- Closes the battery compartment in the back of a toy robot. Only a tool may open it, and the screw must stay with it.
- Datum: middle of the compartment's top edge, on the seat face. The seat lies 1.6 mm below the back, is 48.8 mm wide, reaches 1.1 mm above the datum, and runs out at the foot, so the door can slide up into place.
- Opening: 46 mm wide, 57.5 mm down from the datum.
- Two fixed lips, 7.6 mm wide, 7.6 mm either side of the middle, flush with the back. The pockets behind them reach 2.4 mm above the datum, are as deep as the compartment, and leave 0.1 mm between lip and seat face, so the door's foot can be lifted while the tabs are hooked.
- Screw: M2.5 × 8, necked to 1.8 mm for 5 mm under its head; axis 62.5 mm below the datum. Its threaded insert begins 3.4 mm inside the seat face, at the end of a plain 2.8 mm bore.
- Three upright cells, up to 14.5 mm thick, 15.2 mm apart, end 1 mm inside the seat face.
- In a drop the cells (69 g at 100 g) push outward with 68 N.
- 100,000 a year.

The door is held only at its ends, by the lips and the screw, so 68 N from inside bows it over 62 mm. A flat 1.6 mm plate in ABS would bulge about 6 mm and could slip out. Four ribs, 1.2 mm thick and 3.8 mm high, bring that to about 0.7 mm. They stand between and beside the cells, where there is room.

Two tabs, 7 mm wide and 2 mm thick, reach 2.3 mm under the lips, with a chamfer to find the pockets. Notches in the top edge let the lips lie flush.

The screw hole is 2.05 mm. The M2.5 thread is driven through it once, and then the 1.8 mm neck hangs free in it. Loosened and drawn out, the screw still stands 3 mm out of the inner face, so the foot is lifted that far before the door slides down. Four shallow grooves give a thumb some grip for sliding the door down. It is injection moulded, parted on its inner face, with the gate on the end of the tongue, where the seat is open.

The model, in OpenSCAD:

```openscad
/* Cell door. Two tabs hook under the lips, and four ribs between and beside the cells keep it flat. Its screw is driven once through the tight hole, and then hangs in it by its neck.
Z is up and +y points out of the back; the datum, the middle of the compartment's top edge on the seat face, is at (0, 33.4, 146). */

$fn = 96;
eps = 0.01;

WALL = 1.6;
DRAFT = 0.7;
CELL_PITCH = 15.2;
BAY_W = 46;
BAY_Z = [88.5, 146];
DOOR_Y = 33.4;
DOOR_SCREW_Z = 83.5;
DOOR_TAB_X = CELL_PITCH / 2;
DOOR_TAB = [7, 2];
DOOR_LIP_Z = BAY_Z[1];
DOOR_HOOK = 2.3;  // each tab reaches DOOR_HOOK under its lip
DOOR_RIB = [1.2, 3.8];
DOOR_HOLE_D = 2.05;

PACK_Y = DOOR_Y + WALL;

tab_w = DOOR_TAB[0];
tab_t = DOOR_TAB[1];
rib_t = DOOR_RIB[0];
rib_h = DOOR_RIB[1];
foot = BAY_Z[0] + DOOR_HOOK + 0.8;
top = DOOR_LIP_Z - 1;
notch = DOOR_LIP_Z - 0.2;


// The front view at depth y: x across, z up, its normal toward -y, into the compartment.
module front(y) {
    translate([0, y, 0]) rotate([90, 0, 0]) children();
}

// A drafted block that stands on z = 0, size at its root, which is sunk by eps.
module rib(size, height, taper = DRAFT) {
    shrink = 2 * tan(taper) * height;
    hull() {
        translate([0, 0, -eps]) linear_extrude(eps) square(size, center = true);
        linear_extrude(height, scale = [1 - shrink / size[0], 1 - shrink / size[1]])
            square(size, center = true);
    }
}

function unit(v) = v / norm(v);

// The arc of radius r in the square corner p, between its neighbours a and b.
function corner(a, p, b, r) =
    let (u = unit(a - p), v = unit(b - p), steps = $fn / 4)
    [for (i = [0 : steps])
        let (t = 90 * i / steps)
        p + r * (u + v) - r * (v * cos(t) + u * sin(t))];

// A polygon with square corners; the third figure of each point is its corner's radius.
module outline(points) {
    n = len(points);
    xy = [for (p = points) [p[0], p[1]]];
    polygon([for (i = [0 : n - 1])
        each points[i][2] > 0
            ? corner(xy[(i + n - 1) % n], xy[i], xy[(i + 1) % n], points[i][2])
            : [xy[i]]]);
}

// The points of a right half, and those of the left half back again.
function both_sides(points) = [
    each points,
    for (i = [len(points) - 1 : -1 : 0]) [-points[i][0], points[i][1], points[i][2]]
];

// The door, with its tongue for the screw and two notches for the lips.
module door_outline() {
    w = BAY_W / 2 + 1.2;
    low = BAY_Z[0] - 2.6;
    high = BAY_Z[1] + 0.9;
    tongue = DOOR_SCREW_Z - 3.6;
    outer = DOOR_TAB_X + tab_w / 2 + 0.5;
    inner = DOOR_TAB_X - tab_w / 2 - 0.5;
    outline(both_sides([
        [4.5, tongue, 2], [4.5, low, 1], [w, low, 2], [w, high, 1.5],
        [outer, high, 0], [outer, notch, 0], [inner, notch, 0], [inner, high, 0]
    ]));
}

// A tab in side view, y across and z up, with its lead-in chamfer and its root in the door.
module tab() {
    face = DOOR_Y - tab_t;
    low = DOOR_LIP_Z - 3.5;
    tip = DOOR_LIP_Z + DOOR_HOOK;
    rotate([90, 0, 90]) linear_extrude(tab_w, center = true) polygon([
        [face, low], [DOOR_Y + eps, low], [DOOR_Y + eps, notch], [DOOR_Y, notch],
        [DOOR_Y, tip], [face + 0.8, tip], [face, tip - 0.8]
    ]);
}

module slot(length, width) {
    hull() for (way = [1, -1])
        translate([way * (length - width) / 2, 0]) circle(d = width);
}

difference() {
    union() {
        front(DOOR_Y) mirror([0, 0, 1]) linear_extrude(WALL) door_outline();
        for (way = [1, -1]) {
            translate([way * DOOR_TAB_X, 0, 0]) tab();
            for (x = [DOOR_TAB_X, BAY_W / 2 - 1.1])
                front(DOOR_Y) translate([way * x, (foot + top) / 2, 0])
                    rib([rib_t, top - foot], rib_h);
        }
    }
    for (i = [-1.5 : 1.5])
        front(PACK_Y) translate([0, BAY_Z[1] - 10 + i * 2.4, -eps])
            linear_extrude(0.35 + eps) slot(14, 1.2);
    front(40) translate([0, DOOR_SCREW_Z, 0]) cylinder(d = DOOR_HOLE_D, h = 10);
}
```
